One plate per side must hold all axes of a track drive true to each other; 400 a year, outdoors. It fits between hull wall and track, 16 mm apart.

Datum (y,z): robot's middle, floor.

- Stub spigots: Ø25 (-200,174), with Ø6 dowel (-181,174); Ø20 (-163.6,258.2),(-35.7,241.0),(85.7,241.0),(92,318),(3,121),(47,121); Ø12 (311.4,204.3),(287.8,157.9).
- Motor: Ø96 (237.4,212.8), four M8 on Ø115, first at 198°.
- Bearing housing: Ø50 (392,134), four M6 on Ø76, at 45°.
- Posts, M6 from behind: (163,217),(169,179).
- Hull, M10: (-258,158),(-205,222),(-160,158),(-100,158),(-105,268),(20,285),(25,158),(115,160),(155,275),(350,205); Ø10 dowels (-150,205),(325,180).

The hull's floor is at z 140; its wall is only 3 mm thick. Worst load: 3.6 kN rearward on the Ø25 stub, 79 mm out from the plate.

The stub at (-200,174) brings 3.6 kN × 79 mm = 284 N m, so the plate must be stiff, and its seats must agree with each other. I choose 12 mm aluminium 6061-T6, which leaves 4 mm to the track.

The outline is laser-cut with the seats under size. They are then bored from one zero on the mill, so the distances between axes don't depend on the hull's welding. Each seat has a 0.5 mm lead-in at both faces. The threads for motor and housing are tapped in the plate.

The outline is a taut band round the outer axes. Round the motor its radius is 76 mm, which leaves 14.5 mm outside the M8 threads. At the front a toe reaches the M10 screw at (-258,158), close to the floor, and leads the stub's pull there instead of into the thin wall. Two windows save weight.

Every hole goes right through, so the same plate fits left and right.

The model, in FreeCAD:

```python
"""Frame plate."""

import FreeCAD as App
import Part
from FreeCAD import Vector
from math import acos, atan2, cos, degrees, radians, sin, tan


def polar(length, angle):
    return Vector(length * cos(radians(angle)), length * sin(radians(angle)), 0)


TOP = Vector(92, 318, 0)
FRAME_T = 12
ROCKER = Vector(-200, 174, 0)
ROCKER_EYE, ROCKER_SHOCK_SLOPE = Vector(-312, 236, 0), 8.5
MIDDLE_Y, BOGIE_STEP, BOGIE_Z = 25, 112, 72
ARM_STEP = 22
ARM_Z = 121
EYE_UP = 28
SHOCK_LEAN = 20
SPIGOT_D = 20
ROCKER_SPIGOT = 25
CLOCK_R = 19
CLOCK_HOLE = 5.97
LEAD_IN = 0.5
SHOCK_L = 150
POSTS = (Vector(163, 217, 0), Vector(169, 179, 0))
SPROCKET, CASE_SLOPE = Vector(392, 134, 0), 27
CENTRES = 173.5
DRIVE = SPROCKET + polar(CENTRES, 180 - CASE_SLOPE)
CASE = (DRIVE + SPROCKET) * 0.5
PILOT_D = 50
HOUSING_CIRCLE = 76
STAYS = ((-17, 26), (-17, -26))
STAY_SPIGOT = 12
MOTOR_D = 96
MOTOR_CIRCLE = 115
MOTOR_TURN = 180 - CASE_SLOPE
FRAME_TOE = Vector(-258, 158, 0)
FRAME_BOLTS = (FRAME_TOE, *[Vector(x, y, 0) for x, y in ((-205, 222), (-160, 158), (-100, 158), (-105, 268), (20, 285), (25, 158), (115, 160), (155, 275), (350, 205))])
DOWELS = (Vector(-150, 205, 0), Vector(325, 180, 0))
DOWEL_HOLE = 9.97
CLEAR = {3: 3.4, 4: 4.5, 5: 5.5, 6: 6.6, 8: 9, 10: 11, 12: 13.5}


def rim(circles):
    """A taut band round circles (centre, radius), anticlockwise: each circle with the angles at which the band meets and leaves it."""
    leaves = [degrees(atan2((b - a).y, (b - a).x) - acos((ra - rb) / (b - a).Length)) for (a, ra), (b, rb) in zip(circles, circles[1:] + circles[:1])]
    return [(c, r, leaves[k - 1], leaves[k - 1] + (leaves[k] - leaves[k - 1]) % 360) for k, (c, r) in enumerate(circles)]


def wrap(circles):
    """The face inside that band."""
    arcs = rim(circles)
    edges = []
    for (c, r, a, b), (c2, r2, a2, _) in zip(arcs, arcs[1:] + arcs[:1]):
        edges.append(Part.Arc(c + polar(r, a), c + polar(r, (a + b) / 2), c + polar(r, b)).toShape())
        edges.append(Part.LineSegment(c + polar(r, b), c2 + polar(r2, a2)).toShape())
    return Part.Face(Part.Wire(edges))


def rounded(points, radius):
    """A polygon with round corners."""
    points = [Vector(x, y, 0) for x, y in points]
    corners = []
    for before, corner, after in zip(points[-1:] + points[:-1], points, points[1:] + points[:1]):
        u = (before - corner).normalize()
        v = (after - corner).normalize()
        half = u.getAngle(v) / 2
        setback = radius / tan(half)
        middle = corner + (u + v).normalize() * (radius / sin(half) - radius)
        corners.append((corner + u * setback, middle, corner + v * setback))
    edges = []
    for corner, following in zip(corners, corners[1:] + corners[:1]):
        edges.append(Part.Arc(*corner).toShape())
        edges.append(Part.LineSegment(corner[2], following[0]).toShape())
    return Part.Face(Part.Wire(edges))


def holes(d, places):
    """Through holes along z."""
    return [Part.makeCylinder(d / 2, 2 * FRAME_T, p - Vector(0, 0, FRAME_T)) for p in places]


def seats(d, places, low, high):
    """Reamed or bored holes through a plate, with a lead-in at each face."""
    cutters = []
    for p in places:
        cutters += [
            Part.makeCone(d / 2 + LEAD_IN, d / 2, LEAD_IN, p + Vector(0, 0, low)),
            Part.makeCylinder(d / 2, high - low - 2 * LEAD_IN, p + Vector(0, 0, low + LEAD_IN)),
            Part.makeCone(d / 2, d / 2 + LEAD_IN, LEAD_IN, p + Vector(0, 0, high - LEAD_IN)),
        ]
    return cutters


def ring_of(count, circle, first, centre):
    return [centre + polar(circle / 2, first + k * 360 / count) for k in range(count)]


def in_case(along, across):
    return CASE + polar(along, -CASE_SLOPE) + polar(across, 90 - CASE_SLOPE)


def shock_top(eye, angle):
    return eye + polar(SHOCK_L, angle)


ARM = {end: Vector(MIDDLE_Y + end * ARM_STEP, ARM_Z, 0) for end in (-1, 1)}
BOGIE = {end: Vector(MIDDLE_Y + end * BOGIE_STEP, BOGIE_Z, 0) for end in (-1, 1)}
ARM_EYE = {end: centre + Vector(0, EYE_UP, 0) for end, centre in BOGIE.items()}
ARM_TOP = {end: shock_top(eye, 90 + end * SHOCK_LEAN) for end, eye in ARM_EYE.items()}
ROCKER_TOP = shock_top(ROCKER_EYE, ROCKER_SHOCK_SLOPE)
WALL_STUBS = (ROCKER_TOP, ARM_TOP[-1], ARM_TOP[1], TOP)
CLOCK = ROCKER + Vector(CLOCK_R, 0, 0)
STAY_PLACES = [in_case(*stay) for stay in STAYS]
MOTOR_SCREWS = ring_of(4, MOTOR_CIRCLE, MOTOR_TURN + 45, DRIVE)
HOUSING_SCREWS = ring_of(4, HOUSING_CIRCLE, 45, SPROCKET)
FRAME_SEATS = {CLOCK_HOLE: [CLOCK], DOWEL_HOLE: DOWELS, STAY_SPIGOT: STAY_PLACES, SPIGOT_D: (*WALL_STUBS, *ARM.values()), ROCKER_SPIGOT: [ROCKER], PILOT_D: [SPROCKET], MOTOR_D: [DRIVE]}


def make_frame_plate():
    """Carries every stub and the drive of one side, so that their places come from one set-up.
    Its toe leads the track's pull on the rocker into the belly, past the thin wall.
    Drawn flat: x and y here are the robot's y and z, the nose points to -x, and z = 0 lies at half the thickness."""
    outline = wrap([(SPROCKET, 48), (DRIVE, 76), (TOP, 28), (ROCKER_TOP, 28), (FRAME_TOE, 16), (ARM[-1], 22)])
    windows = [
        rounded([(-130, 196), (-66, 164), (-66, 205), (-82, 248), (-125, 238)], 10),
        rounded([(-35, 178), (94, 178), (100, 205), (55, 215), (50, 258), (0, 258), (-5, 215), (-35, 205)], 10),
    ]
    plate, *cutters = [face.translated(Vector(0, 0, -FRAME_T / 2)).extrude(Vector(0, 0, FRAME_T)) for face in (outline, *windows)]
    for d, spots in FRAME_SEATS.items():
        cutters += seats(d, spots, -FRAME_T / 2, FRAME_T / 2)
    cutters += holes(CLEAR[6], POSTS)
    cutters += holes(CLEAR[10], FRAME_BOLTS)
    cutters += holes(8, MOTOR_SCREWS)  # M8
    cutters += holes(6, HOUSING_SCREWS)  # M6
    return plate.cut(cutters)


result = make_frame_plate()
Part.show(result)
```
